The control deck of our driverless truck is 3 mm formed plastic. It needs a firm, flat face for the controls. 400 a year.

Places are (up the slope, across) in mm from the deck's datum. The flat area runs from 18 to 223, and to 387 either side, with a bowed front edge and rounded corners.
- 22.5 mm controls at (168, ±278), (112, ±236), (105, ±200), (165, -190), (122, 290); a cable at (119, 0).
- Emergency stops at (176, ±338): 22.5 mm with a 3.3 mm key notch up the slope. They clamp panels of 1 to 6 mm, including a 1.5 mm collar and a 1.5 mm guard. Their nuts bear directly on your part.
- Isolator at (165, 215): 50 mm hole, four M4 at ±24.
- M5 deck screws at (204, ±170) and (204, ±305); screen feet at (66, ±130) and (122, ±130).
- A 60 mm square column rises through the rear edge, its front at 191.

Plastic creeps under a clamped nut, and an emergency stop must not work loose. The fascia is therefore metal: 2 mm aluminium 5052, laser-cut and painted. It stays flat, so every hole and the outline come from one cut with no tool.

Thickness follows from the stop buttons. With collar and guard, 2 mm makes 5 mm, inside the 6 that they can clamp. Each has a notch 3.3 mm wide, so twisting it to release can't turn its body.

The outline follows the deck's edge 20 mm inside it, about 766 × 197 mm, which keeps the sheet on the flat and off the rounded rim. At the rear a notch 66 mm wide with 6 mm corners gives the column 3 mm a side, and lets the deck be drawn off forwards.

CAD program (build123d, mm):

```python
"""Fascia."""

import math
from functools import cache
from build123d import *

SIDES = (-1, 1)
COVER_X = 30
SEAM_X = 262
FRONT_R, FRONT_TURN, BLEND, CORNER_R, SIDE_TURN = 1100, 16, 6, 135, 87
TRIM_INSET = 5
DECK_X = 34
DECK_Z = 1200
DECK_TILT = 17.5
DECK_RISE, DECK_WEDGE, DECK_CORNER = 15, 8, 30
FASCIA_T, FASCIA_INSET = 2, 20
STOP_AT, BUTTONS_AT, SOCKET_AT = (176, 338), ((168, 278), (112, 236), (105, 200)), (165, -190)
ISOLATOR_AT = (165, 215)
ISOLATOR_HOLE = 50
ISOLATOR_SCREWS = 24
CHARGE_AT = (122, 290)
DECK_SCREW_U, DECK_SCREW_Y = 204, (-305, -170, 170, 305)
BUTTON_HOLE = 22.5  # IEC 60947-5-1 panel hole
KEY_NOTCH_W, KEY_NOTCH_OVER = 3.3, 24.3  # IEC 60947-5-1 key notch
SCREEN_FEET = [(u, y) for u in (66, 122) for y in (-130, 130)]
SCREEN_LEAD = (119, 0)
COLUMN = 60
BOX_REAR = SEAM_X - COLUMN
CLEAR = {3: 3.4, 4: 4.5, 5: 5.5, 6: 6.6, 8: 9, 10: 11, 12: 13.5, 16: 17.5}
Z = Vector(0, 0, 1)
CUT = Mode.SUBTRACT


def sin(angle):
    return math.sin(math.radians(angle))


def cos(angle):
    return math.cos(math.radians(angle))


def outline(points, plane=Plane.XY):
    """A closed sketch through the points; a third number rounds that corner."""
    area = sum(a[0] * b[1] - b[0] * a[1] for a, b in zip(points, [*points[1:], points[0]]))
    with BuildSketch(plane) as sketch:
        Polygon(*[p[:2] for p in (points if area > 0 else points[::-1])], align=None)
        for u, v, radius in (p for p in points if len(p) > 2 and p[2]):
            fillet(sketch.vertices().sort_by_distance((u, v, 0))[0], radius)
    return sketch.sketch


def rectangle(u0, u1, v0, v1, radius=0):
    return [(u0, v0, radius), (u1, v0, radius), (u1, v1, radius), (u0, v1, radius)]


def square_of(half):
    return [(a * half, b * half) for a in SIDES for b in SIDES]


def prism(points, thickness, plane=Plane.XY, mode=Mode.ADD):
    extrude(outline(points, plane), thickness, dir=plane.z_dir, mode=mode)


def slab(x0, x1, y0, y1, z0, z1, radius=0, mode=Mode.ADD):
    prism(rectangle(x0, x1, y0, y1, radius), z1 - z0, Plane.XY.offset(z0), mode)


def rod(at, along, d, length, mode=Mode.ADD):
    with Locations(Plane(at, z_dir=along)):
        Cylinder(d / 2, length, align=(Align.CENTER, Align.CENTER, Align.MIN), mode=mode)


FRONT_RUN = FRONT_R * math.radians(FRONT_TURN)
SIDE_RUN = FRONT_RUN + BLEND + CORNER_R * math.radians(SIDE_TURN - FRONT_TURN)


def skin(run, inset=0):
    """The point that lies that far round the body from the middle of the nose, and inset from its face."""
    x, y, a, left = COVER_X, 0, 0, abs(run)
    for length, radius in ((FRONT_RUN, FRONT_R), (BLEND, 0), (SIDE_RUN - FRONT_RUN - BLEND, CORNER_R), (math.inf, 0)):
        step = min(left, length)
        b = a + (step / radius if radius else 0)
        x += radius * (math.cos(a) - math.cos(b)) if radius else step * math.sin(a)
        y += radius * (math.sin(b) - math.sin(a)) if radius else step * math.cos(a)
        a, left = b, left - step
    return Vector(x + inset * math.cos(a), math.copysign(y - inset * math.sin(a), run))


def side_run(x):
    return SIDE_RUN + (x - skin(SIDE_RUN).X) / sin(SIDE_TURN)


DECK_BASE = Pos(DECK_X, 0, DECK_Z) * Rot(0, -DECK_TILT, 0)
DECK_FACE = Pos(0, 0, DECK_RISE) * Rot(0, -DECK_WEDGE, 0)
DECK_TOP = DECK_BASE * DECK_FACE
DECK_SLOPE = DECK_TILT + DECK_WEDGE
NOTCH_U = (BOX_REAR - 3 - DECK_TOP.position.X) / cos(DECK_SLOPE) - 2
NOTCH_HALF, NOTCH_R = COLUMN / 2 + 3, 6
CONTROLS = [*[(u, s * y) for s in SIDES for u, y in BUTTONS_AT], SOCKET_AT, CHARGE_AT]
STOPS = [(STOP_AT[0], s * STOP_AT[1]) for s in SIDES]
ISOLATOR_SEATS = [(ISOLATOR_AT[0] + u, ISOLATOR_AT[1] + y) for u, y in square_of(ISOLATOR_SCREWS)]
DECK_BORES = [(at, BUTTON_HOLE) for at in (*CONTROLS, SCREEN_LEAD)] + [(ISOLATOR_AT, ISOLATOR_HOLE)]
DECK_SCREW_HOLES = [((DECK_SCREW_U, y), CLEAR[5]) for y in DECK_SCREW_Y] + [(at, CLEAR[5]) for at in SCREEN_FEET] + [(at, CLEAR[4]) for at in ISOLATOR_SEATS]


def deck_rim(inset):
    """The deck's outline in its base plane, as eight stretches of points."""
    radius, last = DECK_CORNER - inset, side_run(SEAM_X - 3 - DECK_CORNER)
    centre = skin(last, TRIM_INSET + DECK_CORNER)
    corner = [centre + Vector(-cos(a), sin(a)) * radius for a in (SIDE_TURN + (180 - SIDE_TURN) * k / 6 for k in range(7))]
    along = lambda a, b, n: [skin(a + (b - a) * k / n, TRIM_INSET + inset) for k in range(n + 1)]
    half = [along(FRONT_RUN, SIDE_RUN, 10), along(SIDE_RUN, last, 1), corner]
    other = [[Vector(p.X, -p.Y) for p in points[::-1]] for points in half[::-1]]
    stretches = [along(-FRONT_RUN, FRONT_RUN, 10), *half, [corner[-1], other[0][0]], *other]
    return [[Vector((p.X - DECK_X) / cos(DECK_TILT), p.Y) for p in points] for points in stretches]


def keyed_hole(u, y, thickness):
    rod((u, y, 0), Z, BUTTON_HOLE, thickness, CUT)
    slab(u, u + KEY_NOTCH_OVER - BUTTON_HOLE / 2, y - KEY_NOTCH_W / 2, y + KEY_NOTCH_W / 2, 0, thickness, mode=CUT)


def deck_cutouts(plane, depth, wells=()):
    for at, d in (*DECK_BORES, *DECK_SCREW_HOLES, *wells):
        rod(plane.from_local_coords((*at, 2)), -plane.z_dir, d, 8, CUT)
    prism(rectangle(NOTCH_U, 2 * NOTCH_U, -NOTCH_HALF, NOTCH_HALF, NOTCH_R), depth, plane.offset(2 - depth), CUT)


@cache
def make_fascia():
    with BuildPart() as part:
        with BuildSketch():
            with BuildLine():
                for points in deck_rim(FASCIA_INSET):
                    points = [Vector(p.X / cos(DECK_WEDGE), p.Y) for p in points]
                    for k in range(0, len(points) - 2, 2):
                        ThreePointArc(*points[k:k + 3])
                    if len(points) == 2:
                        Line(*points)
            make_face()
        extrude(amount=FASCIA_T, dir=Z)
        deck_cutouts(Plane.XY, 8)
        for at in STOPS:
            keyed_hole(*at, FASCIA_T)
    return part.part


result = make_fascia()
```
